- Keeps chips and fingers off the motor, belt and lead screw behind a router's gantry beam. A loop of cable also slides about on top of it.
- It spans two cheeks, each 10 mm thick and 630 mm apart over their outer faces. Shims can change that by 1 mm either way.
- Datum: the cheeks' rear top corner, which is rounded to 4 mm. The rear edge is straight down to 154 mm.
- M3 threads sit in the middle of the cheeks' edges: one on top, 127 mm forward, and two at the rear, 25 and 135 mm down.
- The motor comes within 2.2 mm of the top edge's level, or 1.2 mm at the end of its slots, which tighten the belt. The lead screw's nut block reaches 115 mm down.
- A moving plate rises above the cheeks; its rear face is 160 mm forward.
- The rest of its carriage runs under the cover, within 3 mm of the top edge's level, or 5 mm from 76 mm forward on, and reaches 147 mm down. The beam's rear face is 89.5 mm forward.
- 100 a year.

Three sides are closed, top, rear and bottom, by one sheet with four folds. It is 5052-H32, 1.5 mm thick, which folds to an inner radius of 1.5 mm without cracking. Laser cutting and a brake need no tool of their own for 100 a year. The fold between top and rear comes last, under a tall punch: the floor is 53 mm shorter than the rear is high, so it swings clear.

The top reaches 142 mm forward and stops 18 mm short of the moving plate. The rear drops 153 mm. That covers the nut block and ends 1 mm before the cheeks' straight edge does. Open below, it would let a hand in between beam and sheet, and the nut block moves only 38 mm above the sheet's lower edge. So the foot is folded forward into a floor 100 mm deep and 594 mm long, which clears the carriage by 4.5 mm. Beside the floor the sheet ends 4.5 mm higher, so that the fold does not tear. The floor leaves 8 mm at each cheek: enough for the cables, which stand out 7.2 mm from the right one, but too little for a finger, as the belt runs 40 mm above. For the carriage, slits of 17.5 mm under the beam and 16 mm over it must stay. A finger still gets through them, so there the cover misses its need, and both need a warning sign.

With the motor as little as 1.2 mm below and the carriage 3 to 5 mm, nothing may hang under the top. The cheeks carry the sheet at its ends. The fold at the rear stiffens only the rear of the 610 mm span: at the middle of a flat front edge a push of 10 to 15 N would bend the sheet 5 mm, onto the moving carriage. So that edge is turned up by 15 mm, and it takes about 80 N to bend it as far. The cheeks do not carry the floor: flat, it would touch the carriage at a push of about 15 N up at a front corner. Its front edge is turned down by 15 mm, which about doubles that.

Six slots, 3.6 mm wide with 1 mm of travel across the machine, let the cover fit a shimmed gantry. The travel stays hidden under the screw heads. Buffing removes the burrs, so the cable is not cut.

The part in CadQuery (millimetres):

```python
"""Cover. The origin lies over the cheeks' rear top corners, midway between them."""

import cadquery as cq

PLATE = 10
CELL = 45
OPENING = 470
BLOCK_Z = (1, 15)
GUIDE_H = BLOCK_Z[1] + PLATE
CHEEK_X = OPENING / 2 + CELL + GUIDE_H
CHEEK_FOOT_W = 100
CHEEK_HEAD_W = 185
CHEEK_REAR = CHEEK_HEAD_W - CHEEK_FOOT_W / 2
GANTRY_W = 2 * (CHEEK_X + PLATE)
SHIM_T = 0.5  # one at each end of the beam; up to two more or fewer make the gantry as wide as its frame
SHEET = 1.5
COVER_FRONT, COVER_DROP, COVER_HOLE = -7, 153, 3.6
COVER_SLOT = 2 * SHIM_T  # travel of each screw in its slot, which takes up the shims of the beam and lies under the head
COVER_TOP_SCREW, COVER_REAR_SCREWS = 8, [25, 135]
COVER_FLOOR, COVER_LIP = (594, 100), 15  # the floor's length and depth; the height of both free edges, which are turned away from the carriage


def rounded(corners, width):
    """A plate of the given width, with its outline through (y, z, radius) corners."""
    plate = cq.Workplane("YZ").polyline([(y, z) for y, z, _ in corners]).close().extrude(width / 2, both=True)
    for y, z, radius in corners:
        if radius:
            plate = plate.edges(cq.selectors.NearestToPointSelector((0, y, z))).fillet(radius)
    return plate


TOP_SCREWS = [(s * (CHEEK_X + PLATE / 2), COVER_TOP_SCREW - CHEEK_REAR) for s in (1, -1)]
REAR_SCREWS = [(s * (CHEEK_X + PLATE / 2), -drop) for s in (1, -1) for drop in COVER_REAR_SCREWS]

front, floor = COVER_FRONT - CHEEK_REAR, SHEET - COVER_DROP
length, depth = COVER_FLOOR
cover = rounded([(front, COVER_LIP, 0), (front, 0, 2 * SHEET), (0, 0, SHEET), (0, floor, SHEET),
                 (-depth, floor, 2 * SHEET), (-depth, floor - COVER_LIP, 0), (SHEET - depth, floor - COVER_LIP, 0), (SHEET - depth, -COVER_DROP, SHEET),
                 (SHEET, -COVER_DROP, 2 * SHEET), (SHEET, SHEET, 2 * SHEET), (front + SHEET, SHEET, SHEET), (front + SHEET, COVER_LIP, 0)],
                GANTRY_W)

# beside the floor the sheet ends above the fold, so that the fold does not tear
cover = cover.cut(
    cq.Workplane("XY", origin=(0, 0, floor + 2 * SHEET))
    .pushPoints([(s * GANTRY_W / 2, 0) for s in (1, -1)])
    .rect(GANTRY_W - length, 3 * depth)
    .extrude(-depth)
)

top_slots = (
    cq.Workplane("XY", origin=(0, 0, SHEET))
    .pushPoints(TOP_SCREWS)
    .slot2D(COVER_SLOT + COVER_HOLE, COVER_HOLE)
    .extrude(-SHEET)
)
rear_slots = (
    cq.Workplane("XZ", origin=(0, SHEET, 0))
    .pushPoints(REAR_SCREWS)
    .slot2D(COVER_SLOT + COVER_HOLE, COVER_HOLE)
    .extrude(SHEET)
)

result = cover.cut(top_slots).cut(rear_slots)
```
